Oil in a diffusion pump is changed from the side, through an upright tube beside the boiler. Heights count from the boiler's oil floor.

- Position: vertical axis, 120 mm in front of the pump's axis.
- Two horizontal pipe stubs come from the boiler at +6 and +31 mm. They are stainless 304, 15.9 mm outside and 12 mm inside, and end 9 mm short of the tube's axis. They alone carry the tube.
- Oil stands about 20 mm deep, and all of it must drain.
- Equal plugs close top and bottom: M14 × 1.5, reaching 20 mm in, with a head 30 mm across flats. Each seals with an AS568-113 ring, 2.62 mm thick, and is tightened to 8.5 N·m until metal meets metal.
- Two cooling fittings, 16 mm thick, pass left and right at −12 mm. Their centrelines come within 27 mm of the tube's axis.
- Vacuum and hot silicone oil inside.
- Quantity: 300 a year.

The plug seals set the diameter. Each end has a recess 21 mm wide and 2 mm deep, which squeezes the ring by (2.62 − 2) / 2.62 = 24%. In 28 mm bar with broken edges a flat rim 3 mm wide remains round it, where the plug's head stops on metal. The cooling fittings still pass 5 mm clear.

I turn the tube from 304, so that it welds to the stubs. It is 112 mm long, from −27 to +85 mm. A 12.5 mm bore runs right through, which is also the core for an M14 thread at each end, down to 24 mm.

The stubs enter flat-bottomed pockets, 16 mm wide and 5 mm deep, which set their distance before welding. Behind them 12 mm holes lead to the bore. The lower hole's bottom edge is level with the oil floor, so the boiler can empty. The drain plug's tip stays 7 mm below it. The upper hole begins about 5 mm above the oil and lets air out while oil runs in.

The model, in build123d:

```python
"""Fill tube, upright, with the boiler toward +Y.

Its lower end lies at z = 0, which is 27 mm below the oil floor.
FILL_Z and STUB_HEIGHTS count from the pump's underside, 66 mm below the oil floor.
"""

from build123d import *

EDGE = 0.5
FILL_Z = 39
FILL_D = 28
FILL_L = 112
STUB_HEIGHTS, STUB_D, STUB_BORE, STUB_SEAT = (72, 97), 16, 12, 9  # stubs into the boiler: a drain level with the floor, a vent above the oil
PLUG_D = 14
PLUG_PITCH = 1.5
FILL_THREAD = 24
GLAND_D = 21
GLAND_DEEP = 2
X = Vector(1, 0, 0)
Z = Vector(0, 0, 1)
ON_BASE = (Align.CENTER, Align.CENTER, Align.MIN)


def radial(turn, r, z):
    """A plane that faces outward at that bearing, with its y upward."""
    out = X.rotate(Axis.Z, turn)
    return Plane(out * r + Z * z, x_dir=Z.cross(out), z_dir=out)


with BuildPart() as tube:
    Cylinder(FILL_D / 2, FILL_L, align=ON_BASE)
    chamfer(tube.edges().filter_by(GeomType.CIRCLE), EDGE)
    Hole((PLUG_D - PLUG_PITCH) / 2)
    with Locations(Pos(0, 0, FILL_L), Rot(180, 0, 0)):
        CounterBoreHole(PLUG_D / 2, GLAND_D / 2, GLAND_DEEP, FILL_THREAD)
    with Locations([radial(90, FILL_D / 2, z - FILL_Z) for z in STUB_HEIGHTS]):
        CounterBoreHole(STUB_BORE / 2, STUB_D / 2, FILL_D / 2 - STUB_SEAT, FILL_D / 2)

result = tube.part
```
